Wanted: the wearer-side half of an exoskeleton's back-pack shell, 5,000 a year, for rain and knocks.

Origin: middle of the beam inside; x across, y toward the wearer, z up.
- The other half meets it at y = 0 on (x, z) (±66, −18.5), (±72, −22), (±87, −21.3), (±87, 30.5), (±72, 37). Its rebate lies 1.2 to 3 mm inside that line, 2.5 deep, with 1.5 mm foam on the floor.
- Beam: front face y = 12.5, z ±15.2; it leaves at both ends in foam that needs 1 mm. Two hip drives twist it about x, by up to 16 N m each.
- 6 mm metal sleeves at (±45, ±12.7) carry the pack; a back plate's posts touch at y = 15.5.
- 2.2 mm case screws at (±79, 22), from the wearer's side.
- Circuit board, near face y = 6.8, screwed at (−7.5, 20.7), (22.5, 19.7), (70, 30.2), (±37.5, 25.2).
- A soft 22 × 8 button straddles the joint on top, x = 14, squeezed by 0.4 mm in its hole.
- A 2.5 mm key enters from below at x ±63, y 7.85. Round it, a 1.2 mm foam washer on the beam keeps the rain out, and needs 0.8 mm.

The base closes the pack and holds the board. The sleeves take the pack's weight and the screws' pull; a push on the pack from behind and the hips' twist go through the base, which is squeezed between beam and posts. About 85 mm² bears on the beam there, so a push of 1,000 N gives 12 MPa. The twist bears on only the upper or the lower half of that: 32 N m over 24 mm is 1,330 N on 43 mm², or 31 MPa, even if the belt takes none of it. PC-ABS yields at about 50 MPa, so it stands either. A shallow PC-ABS tray is enough, injection moulded and opening along y. The floor is 2.2 mm and the side walls start at 2.3.

A rim 1.5 mm high and about 1 mm thick enters the other half's rebate. It leaves 1 mm there, so the 1.5 mm foam is squeezed by a third. The openings for beam and button lie on the joint, where they are plain notches and need no slides in the tool.

Five 5 mm posts reach to y = 6.8 for the board, with 1.8 mm pilot holes. At the sleeves, short lands rest on the beam round 6.3 mm holes. The case screws sit in deep 5 mm counterbores inside 7.6 mm posts, so short screws do.

The two key holes run across the tool's opening. I drill them afterwards, 3.3 mm, which is cheaper than two slides.

The model, in CadQuery:

```python
"""Pack base."""

import math
import cadquery as cq

DRAFT = 1
FINE_DRAFT = 0.6
PACK_WALL, PACK_FRONT, PACK_HALF = 2.2, 15.5, 87
PACK_ROWS = [(66, 37, -18.5), (72, 37, -22), (PACK_HALF, 30.5, -21.3)]  # x, top, bottom
CASE_SCREWS = [(-79, 22), (79, 22)]
FRAME_SCREWS = [(x, z) for x in (-45, 45) for z in (-12.7, 12.7)]
SLEEVE_WAY = 6.2
FRAME_POST = 10
BUTTON_X = 14
BUTTON_W = 22
BUTTON_D = 8
RIM_H = 1.5
RIM_IN = 2.3
FOAM_GAP = 1
MAIN_Y = 6.8
MAIN_Z = 25.2
MAIN_HOLES = [(-7.5, -4.5), (22.5, -5.5), (70, 5)]
ANCHOR_X = 37.5
ANCHOR_HOLES = [(-ANCHOR_X, 0), (ANCHOR_X, 0)]
BEAM_HALF_H = 15.2
BEAM_FRONT = 12.5  # the beam's front face
CLAMP_X = 63
CLAMP_Y = 7.85
KEY_HOLE = 3.3


def tan(degrees):
    return math.tan(math.radians(degrees))


def pegs(points, y, d, length, draft=DRAFT):
    """Drafted pegs at (x, z) points, running back from y."""
    cone = cq.Solid.makeCone(d / 2, d / 2 - length * tan(draft), length)
    return cq.Workplane("XZ", origin=(0, y, 0)).pushPoints(points).eachpoint(lambda at: cone.moved(at), True)


def pack_profile(x, top, bottom):
    corners = [(0, bottom), (PACK_FRONT, bottom + 0.25), (PACK_FRONT, top - 0.25), (0, top)]
    profile = cq.Sketch().polygon([*corners, corners[0]]).vertices(">X").fillet(3)
    return profile.moved(cq.Location(cq.Vector(0, 0, x)))


def pack_body():
    rows = [(-r[0], *r[1:]) for r in PACK_ROWS[::-1]] + PACK_ROWS
    body = cq.Workplane("YZ").placeSketch(*[pack_profile(*r) for r in rows]).loft(ruled=True)
    # the two end faces have draft away from the seam
    half, y1 = PACK_HALF - 0.05, PACK_FRONT + 0.5
    narrow = half - y1 * tan(DRAFT)
    wedge = (
        cq.Workplane("XY", origin=(0, 0, -30))
        .polyline([(-half, 0), (half, 0), (narrow, y1), (-narrow, y1)])
        .close()
        .extrude(70)
    )
    return body.intersect(wedge)


def pack_seam(inset, y=0):
    """(x, z) round the seam of the two shells."""
    top, half = PACK_ROWS[0][1], PACK_HALF - 0.05
    right = [(r[0], r[2]) for r in PACK_ROWS[:2]] + [(half, PACK_ROWS[2][2]), (half, PACK_ROWS[2][1]), (PACK_ROWS[1][0], top)]
    return (
        cq.Workplane("XZ", origin=(0, y, 0))
        .polyline(right + [(-x, z) for x, z in right[::-1]])
        .close()
        .offset2D(-inset, "intersection")
    )


def beam_opening():
    """Where the beam's ends pass the seam."""
    gap, c = FOAM_GAP + 0.05, 0.6
    bevel = c - gap * tan(22.5)
    corners = [(0, BEAM_HALF_H + gap), (BEAM_FRONT - bevel, BEAM_HALF_H + gap), (BEAM_FRONT + gap, BEAM_HALF_H - bevel)]
    upper = [(-RIM_H - 0.5, BEAM_HALF_H + gap)] + [(y, z - y * tan(FINE_DRAFT)) for y, z in corners]
    end = (
        cq.Workplane("YZ", origin=(PACK_HALF - 4, 0, 0))
        .polyline(upper + [(y, -z) for y, z in upper[::-1]])
        .close()
        .extrude(5)
    )
    return end.union(end.mirror("YZ"))


floor = PACK_FRONT - PACK_WALL
board_holes = [(x, MAIN_Z + z) for x, z in MAIN_HOLES + ANCHOR_HOLES]

# shell
cavity = cq.Solid.makeLoft([pack_seam(RIM_IN).val(), pack_seam(RIM_IN + floor * tan(1.5), floor).val()], True)
base = pack_body().cut(cq.Workplane(obj=cavity))

# rim, and the openings for the beam and the button
rim = pack_seam(1.25).extrude(RIM_H).cut(pack_seam(RIM_IN).extrude(RIM_H))
button = cq.Workplane("XY", origin=(BUTTON_X, 0, 33)).slot2D(BUTTON_W - 0.4, BUTTON_D - 0.4).extrude(6)
base = base.union(rim).cut(beam_opening()).cut(button)

# posts
base = (
    base.union(pegs(FRAME_SCREWS, floor + 1, FRAME_POST - 1, floor + 1 - BEAM_FRONT))
    .union(pegs(CASE_SCREWS, floor + 1, 7.6, floor + 1))
    .union(pegs(board_holes, floor + 1, 5, floor + 1 - MAIN_Y))
)

# screw holes
base = (
    base.cut(cq.Workplane("XZ", origin=(0, MAIN_Y + 5.45, 0)).pushPoints(board_holes).circle(1.8 / 2).extrude(5.45))
    .cut(pegs(FRAME_SCREWS, PACK_FRONT, SLEEVE_WAY + 0.1, PACK_FRONT - BEAM_FRONT, FINE_DRAFT))
    .cut(pegs(CASE_SCREWS, PACK_FRONT, 5, PACK_FRONT - 2.5))
    .cut(cq.Workplane("XZ", origin=(0, 2.5, 0)).pushPoints(CASE_SCREWS).circle(2.5 / 2).extrude(2.5))
)

# key holes
result = base.cut(
    cq.Workplane("XY", origin=(0, CLAMP_Y, -BEAM_HALF_H))
    .pushPoints([(-CLAMP_X, 0), (CLAMP_X, 0)])
    .circle(KEY_HOLE / 2)
    .extrude(-5)
)
```
